A circuit board hangs under a small drone's deck, its top face 16.5 mm below the deck's underside, on four posts. The deck is 1.5 mm thick and the board 1.6 mm, both with 2.6 mm holes. The screws are thread-forming, 2.2 mm in diameter and 9.5 mm long; one comes down through the deck and one up through the board, on the same axis. Board and modules weigh about 35 g together, and tracks and parts lie close round the holes. The board is taken off now and then for repair. Eight posts a year.

The post has to keep a distance, take a screw at each end and not touch the tracks electrically. Nylon does all three, and the screws form their own thread in it, so no inserts are needed.

- **Length:** 16.5 mm, the gap itself. The screws reach in by 8.0 and 7.9 mm, so their points stay 0.6 mm apart.
- **Bore:** 1.7 mm right through, the pilot for a 2.2 mm screw. One drilling serves both ends.
- **Diameter:** 4.5 mm, which leaves a 1.4 mm wall round the pilot and covers little of the board.

The load is under 0.1 N a post, so strength doesn't decide anything. The post is turned from PA6 bar, which gives square ends and an even length, so the board hangs flat.

The part in CadQuery (millimetres):

```python
"""Board spacer."""

import cadquery as cq

TAPPING_PILOT = 1.7
SHEET_T = 1.5
UPPER_STRIP_TOP = 195
STRIP_GAP = 4
LOWER_STRIP_TOP = UPPER_STRIP_TOP - STRIP_GAP
INTERFACE_TOP = 173
BOARD_GAP = LOWER_STRIP_TOP - SHEET_T - INTERFACE_TOP
BOARD_SPACER_D = 4.5
d = BOARD_SPACER_D
bore = TAPPING_PILOT
length = BOARD_GAP

result = cq.Workplane("XY").circle(d / 2).circle(bore / 2).extrude(length)
```
